Please design the shaft between a 12 V motor's coupling and a small boat propeller. It runs at 5,000 rpm both ways with 0.04 N m; a jammed propeller brings 0.16 N m. The aft end is always in fresh water.

Along the axis, from the shaft's aft end, in mm:
- M4 lock nut, 2.1 to 7.1
- Propeller hub, bore 4.1, 7.1 to 17.1
- Hexagon drive dog, bore 4, 14.1 to 23.1, held by a 1.5 mm spring pin across the axis at 19.6
- Thrust washer, 23.1 to 23.9
- Oil-soaked bronze bushes, bore 4, 24 to 32 and 112 to 120
- Rubber lip seal for a 4 mm shaft, 120 to 123
- Coupling, bore 4, from 129, 10 deep, with an M3 set screw at 133.5

Everything forward of the dog is slid on from the front. Two per boat make 12,000 a year.

The bores are 4 to 4.1 mm, so the shaft starts as 4 mm rod and needs no turning down. It is stainless 316, because its aft end never dries.

It is cut to 139 mm, which fills the coupling's 10 mm bore. The aft 9.5 mm are threaded M4, enough for the whole nut and 2.4 mm into the hub. The rest is ground to 3.96 mm, for a 0.04 mm running fit in the bushes and a smooth track for the seal. The thread keeps the full 4 mm, since it never passes a bush.

A 1.5 mm hole across the shaft at 19.6 mm takes the dog's pin and is drilled in a jig. This is the weakest section that carries torque: 160 N mm / 8.3 mm³ gives about 19 MPa at stall, far below yield. Both ends are chamfered, so the front end enters the seal without cutting it.

The part in CadQuery (millimetres):

```python
"""Propeller shaft. M4 at z = 0."""

import cadquery as cq

TUBE_Y = 71
SHAFT_D, SHAFT_Y, SHAFT_L, SHAFT_THREAD = 3.96, 47, 139, 9.5
WASHER_T, END_PLAY = 0.8, 0.1
DOG_L = 9
DOG_PIN_Z = 5.5
CROSS_PIN_D = 1.5
WASHER_Y = TUBE_Y - END_PLAY - WASHER_T
DOG_Y = WASHER_Y - DOG_L


def turned(*profile):
    """A solid of revolution about z from (radius, z) corners."""
    return cq.Workplane("XZ").polyline(profile).close().revolve(360, (0, 0, 0), (0, 1, 0))


def cross_hole(z, across):
    """For the drive dog's pin."""
    return cq.Workplane("XZ").center(0, z).circle(CROSS_PIN_D / 2).extrude(across / 2 + 1, both=True)


shaft = turned((0, 0), (1.5, 0), (2, 0.5), (2, SHAFT_THREAD), (SHAFT_D / 2, SHAFT_THREAD), (SHAFT_D / 2, SHAFT_L - 0.5), (1.5, SHAFT_L), (0, SHAFT_L))

result = shaft.cut(cross_hole(DOG_Y + DOG_PIN_Z - SHAFT_Y, SHAFT_D))
```
